In a rotary table's reducer this gear halves the motor's speed and passes 3.8 N m to the next shaft, at up to 300 rpm in oil. It meshes at 45 mm centres with a right-hand pinion of 23 teeth, module 1.25, 20° pressure angle and 16.6° helix, whose face is 11.25 mm wide. The shaft is 15 mm, with a 5 × 5 × 10 key standing 2 mm proud. Along it the gear is clamped between a bearing's inner ring, 24.8 mm across, and a 21 mm locknut 12 mm further on; the pinion's teeth start 1 mm from that ring. The cover leaves a radius of 32 mm. It must slide off by hand when the bearings are reset. Quantity: 2,000 a year.

A 2:1 ratio with 23 teeth gives 46, left hand, and a pitch diameter of 60 mm. The tips reach 31.25 mm and clear the cover.

The tooth force is 3.8/0.03 = 127 N. On a 10 mm face that is 127/(10 × 1.25 × 0.4) = 25 MPa at the root, so wear and accuracy matter more than strength. I hob 16MnCr5, case-harden it and grind it. Each tooth is thinned by 0.04 mm for running play. The pinion's face is 1.25 mm wider, so the whole tooth stays in mesh.

A hub 1 mm high and 24 mm across on each side fills the 12 mm between bearing and nut and takes the clamping, so the rim touches nothing. It leaves 1.9 mm over the keyway's corners. The key carries 3.8/0.0075 = 507 N, about 50 MPa, and the wheel needs no press fit.

The model, in FreeCAD:

```python
"""Helical wheel."""

import math
import FreeCAD as App
import Part
from FreeCAD import Vector

INPUT_Y = 55  # motor and input shaft
PINION_Y = 10  # this gear's shaft
MOUTH = 0.3  # chamfer at each end of the bore
TAPER = (15, 35, 11.75)
TIGHT = 0.01
HELICAL_KEY = (5, 5, 10, 3, 2.3)
MODULE, PRESSURE, BACKLASH = 1.25, 20, 0.04  # off each gear
PINION_TEETH, WHEEL_TEETH = 23, 46
HELIX = math.degrees(math.acos(MODULE * (PINION_TEETH + WHEEL_TEETH) / 2 / (INPUT_Y - PINION_Y)))
GEAR_HUB_D, GEAR_HUB = 24, 1  # the hubs close round the keyways
WHEEL_W = 10
WHEEL_BORE = TAPER[0]


def tan(degrees):
    return math.tan(math.radians(degrees))


def polar(r, degrees):
    return Vector(r * math.cos(math.radians(degrees)), r * math.sin(math.radians(degrees)), 0)


def turned(*profile):
    """The solid of a half section (radius, z)."""
    points = [Vector(r, 0, z) for r, z in profile]
    face = Part.Face(Part.makePolygon(points + points[:1]))
    return face.revolve(Vector(0, 0, 0), Vector(0, 0, 1), 360)


def hub_keyway(key, bore, long):
    """Cutter for a broached keyway on the +x side of a bore."""
    width = key[0] + 2 * TIGHT
    return Part.makeBox(bore / 2 + key[4], width, long, Vector(0, -width / 2, -long / 2))


def pitch_radius(teeth):
    return MODULE * teeth / math.cos(math.radians(HELIX)) / 2


teeth = WHEEL_TEETH
wide = WHEEL_W
bore = WHEEL_BORE
hand = -1

pitch = pitch_radius(teeth)
angle = math.atan(tan(PRESSURE) / math.cos(math.radians(HELIX)))
base, root, tip = pitch * math.cos(angle), pitch - 1.25 * MODULE, pitch + MODULE


def half_tooth(r):
    roll = math.acos(min(base / r, 1))
    return math.degrees(math.pi / 2 / teeth - BACKLASH / 2 / pitch + math.tan(angle) - angle - math.tan(roll) + roll)


def flank(at, side):
    curve = Part.BSplineCurve()
    curve.interpolate([polar(r, at + side * half_tooth(r)) for r in radii])
    return curve.toShape()


def arc(r, start, end):
    return Part.Arc(polar(r, start), polar(r, (start + end) / 2), polar(r, end)).toShape()


radii = [root + (tip - root) * k / 5 for k in range(6)]
edges = []
for k in range(teeth):
    at, step = 360 * k / teeth, 360 / teeth
    edges += [
        flank(at, -1),
        arc(tip, at - half_tooth(tip), at + half_tooth(tip)),
        flank(at, 1),
        arc(root, at + half_tooth(root), at + step - half_tooth(root)),
    ]
section = Part.Wire(edges)

helix = Part.makeHelix(2 * math.pi * pitch / tan(HELIX), wide, pitch, 0, hand < 0)
gear = Part.Wire(helix.Edges).makePipeShell([section], True, True)
gear = gear.translated(Vector(0, 0, GEAR_HUB))

long = wide + 2 * GEAR_HUB
gear = gear.fuse(Part.makeCylinder(GEAR_HUB_D / 2, long))
gear = gear.cut(turned(
    (0, 0),
    (bore / 2 + MOUTH, 0),
    (bore / 2, MOUTH),
    (bore / 2, long - MOUTH),
    (bore / 2 + MOUTH, long),
    (0, long),
))
gear = gear.cut(hub_keyway(HELICAL_KEY, bore, 4 * wide))

result = gear
Part.show(result)
```
